Under a drone's spray head a toothed disc, 84 mm across, throws liquid out at up to 20,000 rpm. We need a cover over the disc that shields the falling liquid from the rotor's downwash without catching the spray. All depths are below the head's flat underside, which is 46 mm across. Three M3 screws go up into it on a 22 mm circle. Six 3 mm holes on a 38.6 mm circle drop the liquid; in angle, each screw stands midway between two of them. A 6 mm shaft comes down the middle. The disc's hub starts 10 mm down, its teeth 15 mm down, and its plate 20 mm down. Pesticide and rinsing water are always present. Two thousand a year are wanted.

The cover must come as low as it can over the disc and still let the spray leave freely. Its skirt therefore ends 14 mm down, 1 mm above the tops of the teeth. The skirt is 94 mm across outside and about 89 mm inside, so it overhangs the 84 mm disc all round.

It is a shallow moulding in PA6-GF30, about 2.5 mm thick throughout so that it cools evenly and stays round. The middle lies flat on the head, and the outer part slopes down to the skirt. A 1.5 mm radius inside the corner of slope and skirt keeps that corner from cracking.

The six liquid holes are 4 mm, 1 mm more than those above, so a small misfit does not clip the streams. Three 3.4 mm holes take the screws, whose heads stay above the disc's hub. A 10 mm hole leaves the shaft free.

The part in CadQuery (millimetres):

```python
"""Nozzle shroud. z points up, and the head's flat underside is at z = -299."""

import math
import cadquery as cq


def polar(radius, degrees):
    return radius * math.cos(math.radians(degrees)), radius * math.sin(math.radians(degrees))


def ring(radius, count, start=0):
    return [polar(radius, start + 360 * k / count) for k in range(count)]


NOZZLE_BOTTOM = -299
NOZZLE_BOLTS = ring(11, 3, 60)
FEED_HOLES = ring(19.3, 6, 30)
FEED_D = 3
SHROUD = [(5, NOZZLE_BOTTOM), (27, NOZZLE_BOTTOM), (44, -304), (46.7, -306), (47, -313), (44.6, -313), (44.4, -306.7), (26.6, -301.5), (5, -301.5)]
SHROUD_COVE = 1.5  # inside its rim


shroud = (
    cq.Workplane("XZ")
    .polyline(SHROUD)
    .close()
    .revolve(360, (0, 0, 0), (0, 1, 0))
    .edges("%CIRCLE")
    .filter(lambda edge: abs(edge.radius() - SHROUD[6][0]) < 0.01)
    .fillet(SHROUD_COVE)
)

for spots, d in ((NOZZLE_BOLTS, 3.4), (FEED_HOLES, FEED_D + 1)):
    holes = cq.Workplane("XY", origin=(0, 0, NOZZLE_BOTTOM)).pushPoints(spots).circle(d / 2).extrude(-4)
    shroud = shroud.cut(holes)

result = shroud
```
